- One of four wheels on a push-along wooden toy lorry, so 20,000 a year.
- Datum: the truck's centre plane and the axle's centre line, which is 21.5 mm above the floor.
- The steel axle turns with the wheel. It is 5.5 mm in diameter, ends 25 mm from the centre plane, and is knurled to 5.8 mm over its last 11 mm.
- A bearing flange faces the wheel at 10 mm; 1 mm of play is wanted there.
- The load bed's underside is 31 mm above the axle.
- The truck may be 70 mm wide at most.
- The wheel must hold against a 67 N pull and a 0.45 N m twist, and the axle must not come through if a child falls on the toy.
- It runs on hard floors and gets wiped damp.

An axle 21.5 mm up calls for a 43 mm disc. It is routed from planed beech board, so that the faces show side grain, then drum-sanded and varnished.

With 1 mm of play the inner face lies 11 mm from the centre plane. The axle ends at 25 mm, so the socket is 14 mm deep and the axle's end sets the wheel's place. The socket is blind: the disc is 19 mm wide and keeps 5 mm of wood over the steel. The outer face is then 30 mm from the centre plane, inside the 35 mm allowed.

The socket is 5.4 mm in diameter, so the knurl bites when the wheel is pressed on dry. The pull comes to 67 / (π × 5.5 × 11) = 0.35 MPa and the twist to about 0.9 MPa on that surface.

Socket and tread are cut in one set-up so that the wheel runs true. The rims are rounded to 1.5 mm.

The part in FreeCAD (millimetres):

```python
"""Wheel. Inner face at z = 0."""

import FreeCAD as App
import Part
from FreeCAD import Vector

WIDTH = 60
PRESS = 0.1  # a hole in wood is this much under what is pressed into it
WHEEL_D, WHEEL_EDGE_R = 43, 1.5
WHEEL_SOCKET_DEPTH = 14  # the axle bottoms in it, which sets the side play
AXLE_D = 5.5
BUSH_FLANGE_T = 1
SIDE_PLAY = 1  # at each wheel
CHASSIS_T = 18
WHEEL_Y = CHASSIS_T / 2 + BUSH_FLANGE_T + SIDE_PLAY
WHEEL_W = WIDTH / 2 - WHEEL_Y
WHEEL_SOCKET_D = AXLE_D - PRESS


wheel = Part.makeCylinder(WHEEL_D / 2, WHEEL_W)
rims = [e for e in wheel.Edges if isinstance(e.Curve, Part.Circle)]
wheel = wheel.makeFillet(WHEEL_EDGE_R, rims)
socket = Part.makeCylinder(WHEEL_SOCKET_D / 2, WHEEL_SOCKET_DEPTH)

result = wheel.cut(socket)
Part.show(result)
```
